This block holds the two air cylinders that lift and clamp the gate of a vacuum slit valve. Datum: middle of its top face, y to the rear.

Two pistons, 12 mm thick, run in 72 mm bores at x = ±54. They travel 82 mm, and their rubber stops need 1.5 mm more at each end. A flat lid closes the top, and the block hangs from it. A flat cover closes the underside. Each brings a 2 mm cord seal on a round-ended line of 185 x 77 mm.

Air at up to 0.6 MPa comes up through 5.5 mm holes in the cover at y = -22: closing air at x = 15.5, opening air at x = -15.5. Each must reach both pistons. The lid's recess is 195 mm long, and the housing panels stand 82 mm apart.

Plan for half a million cycles, heat from a 120 °C bake, and 60 blocks a year.

Both pistons share each air supply, so one block holds both bores. It is milled from 6061-T6, 194 x 82 mm and 97 high: 82 of stroke, 12 of piston and 1.5 at each end.

The bores run right through, so one set-up bores both. They are honed and hard anodised, as the seals slide 82 km (500,000 x 164 mm). In the 5 mm wall outside each bore, the air causes about 0.6 x 36 / 5 = 4.3 MPa.

A channel 2.5 mm deep in each end face joins the bores. Closing air enters the lower one directly; opening air climbs a drilled way to the upper one. The pistons go in from above, where the bores' lead-in ends 1.7 mm down. The upper channel's floor meets each bore 2.5 mm down, 0.8 mm below that, where a sharp edge could nick the squeezed seal. This edge is therefore rounded to 0.5 mm, before the block is anodised.

Air inside the seal line can push on a cover with 12,970 mm² x 0.6 MPa = 7.8 kN. Each face has four M6 threads outside that line and a fifth between the bores, without which the cover would span 180 mm unheld. The fifth screw, and the foot of the rising air way, lie inside the line, so each has its own O-ring groove.

CAD program (CadQuery, mm):

```python
"""Cylinder block, about the middle of its underside, 97 mm below the brief's datum. Closing air enters both bores through the channel in the underside, opening air through the one on top."""

import cadquery as cq

UP = (0, 0, 1)
DOWN = (0, 0, -1)
SIDES = (-1, 1)
PITCH = {3: 0.5, 4: 0.7, 5: 0.8, 6: 1, 8: 1.25, 10: 1.5, 12: 1.75}
CORE = {3: 2.5, 4: 3.3, 5: 4.2, 6: 5, 8: 6.8, 10: 8.5}
POINT = 0.3  # a drill's point, in diameters
BREAK = 0.5
PEG_D = 6
PEG_IN = 10
UNDERSIZE = 0.02  # of the stock reamers for pressed pins
SEAL_LEAD = 30  # degrees, where an O-ring enters a bore
LIFT = 58
CAM_RISE = 24
STROKE = LIFT + CAM_RISE
CORE_W = 82
BORE_X = 54
BORE_D = 72
PISTON_T = 12
END_GAP = 1.5
BLOCK_L = 194
BLOCK_W = CORE_W
BLOCK_H = STROKE + PISTON_T + 2 * END_GAP
MIDDLE_SCREW = (0, 8)
BLOCK_SCREWS = [(s * 90, t * 26) for s in SIDES for t in SIDES] + [MIDDLE_SCREW]
BLOCK_PEGS, BORE_LEAD = [(s * 92, s * 35.5) for s in SIDES], 1
ROD_COVER_PEGS = [(x, -y) for x, y in BLOCK_PEGS]
BLOCK_TAP = 14
CHANNEL_Y, CHANNEL_W, CHANNEL_H, BRANCH_W, RISER_X = -7, 8, 2.5, 6, 15.5
PORT_RING, PORT_GROOVE_W, RING_SEAT_H = (9, 2), 2.7, 1.5
AIR_D, AIR_STEP_D = 5.5, 6  # long air ways are drilled from both ends, in two sizes, so that the halves meet without a lip
AIR_Y = -22


def turned(outline):
    """A solid of revolution about z from (radius, z) corners."""
    return cq.Workplane("XZ").polyline(outline).close().revolve(360, (0, 0, 0), (0, 1, 0))


def sink(body, places, way, outline):
    """Cuts a round hole of (radius, depth) steps at each place."""
    tool = turned([(0, 0), *outline]).val()
    for place in places:
        body = body.cut(cq.Workplane(obj=tool.moved(cq.Plane(place, normal=way).location)))
    return body


def drilled(body, places, way, d, depth):
    return sink(body, places, way, [(d / 2, 0), (d / 2, depth), (0, depth + POINT * d)])


def tapped(body, places, way, m, depth):
    core, floor = CORE[m] / 2, depth + 2 * PITCH[m]
    outline = [(m / 2, 0), (m / 2, depth), (core, depth), (core, floor), (0, floor + POINT * CORE[m])]
    return sink(body, places, way, outline)


def peg_seats(body, places, way):
    return drilled(body, places, way, PEG_D - UNDERSIZE, PEG_IN + BREAK)


def port_groove(body, place, way):
    """Cuts the groove for a small O-ring that has pressure outside it, and so needs an inner wall."""
    groove = (
        cq.Workplane(cq.Plane(place, normal=way))
        .circle(PORT_RING[0] / 2 + PORT_GROOVE_W)
        .circle(PORT_RING[0] / 2)
        .extrude(RING_SEAT_H)
    )
    return body.cut(groove)


part = (
    cq.Workplane("XY")
    .box(BLOCK_L, BLOCK_W, BLOCK_H, centered=(True, True, False))
    .faces(">Z")
    .workplane()
    .pushPoints([(s * BORE_X, 0) for s in SIDES])
    .cskHole(BORE_D, BORE_D + 2 * BORE_LEAD, 2 * SEAL_LEAD)
    .pushPoints([(-RISER_X, AIR_Y)])
    .hole(AIR_D)
)
part = drilled(part, [(-RISER_X, AIR_Y, BLOCK_H)], DOWN, AIR_STEP_D, BLOCK_H / 2)
part = port_groove(part, (-RISER_X, AIR_Y, 0), UP)

for z, inward, port_x, pegs in ((0, UP, RISER_X, ROD_COVER_PEGS), (BLOCK_H, DOWN, -RISER_X, BLOCK_PEGS)):
    channel = (
        cq.Workplane("XY", origin=(0, 0, z))
        .moveTo(0, CHANNEL_Y)
        .rect(2 * BORE_X, CHANNEL_W)
        .extrude(CHANNEL_H, both=True)
    )
    branch = (
        cq.Workplane("XY", origin=(0, 0, z))
        .moveTo(port_x, (AIR_Y + CHANNEL_Y) / 2)
        .slot2D(CHANNEL_Y - AIR_Y + BRANCH_W, BRANCH_W, 90)
        .extrude(CHANNEL_H, both=True)
    )
    part = part.cut(channel.union(branch))
    part = tapped(part, [(x, y, z) for x, y in BLOCK_SCREWS], inward, 6, BLOCK_TAP)
    part = port_groove(part, (*MIDDLE_SCREW, z), inward)
    part = peg_seats(part, [(x, y, z) for x, y in pegs], inward)

# The piston seals are already squeezed when they pass the upper channel's floor, so its edge at each bore is rounded
wall, floor = BORE_D / 2, BLOCK_H - CHANNEL_H
bulge = BREAK * (1 - 0.5**0.5)  # from the sharp corner to the middle of the round, along each axis
rounding = (
    cq.Workplane("XZ")
    .moveTo(wall, floor - BREAK)
    .threePointArc((wall + bulge, floor - bulge), (wall + BREAK, floor))
    .lineTo(wall + BREAK, floor + BREAK)
    .lineTo(wall - BREAK, floor + BREAK)
    .lineTo(wall - BREAK, floor - BREAK)
    .close()
    .revolve(360, (0, 0, 0), (0, 1, 0))
)
channel_strip = (
    cq.Workplane("XY", origin=(0, CHANNEL_Y, BLOCK_H))
    .rect(2 * BORE_X, CHANNEL_W)
    .extrude(-2 * CHANNEL_H)
)
for s in SIDES:
    part = part.cut(channel_strip.intersect(rounding.translate((s * BORE_X, 0, 0))))

result = part
```
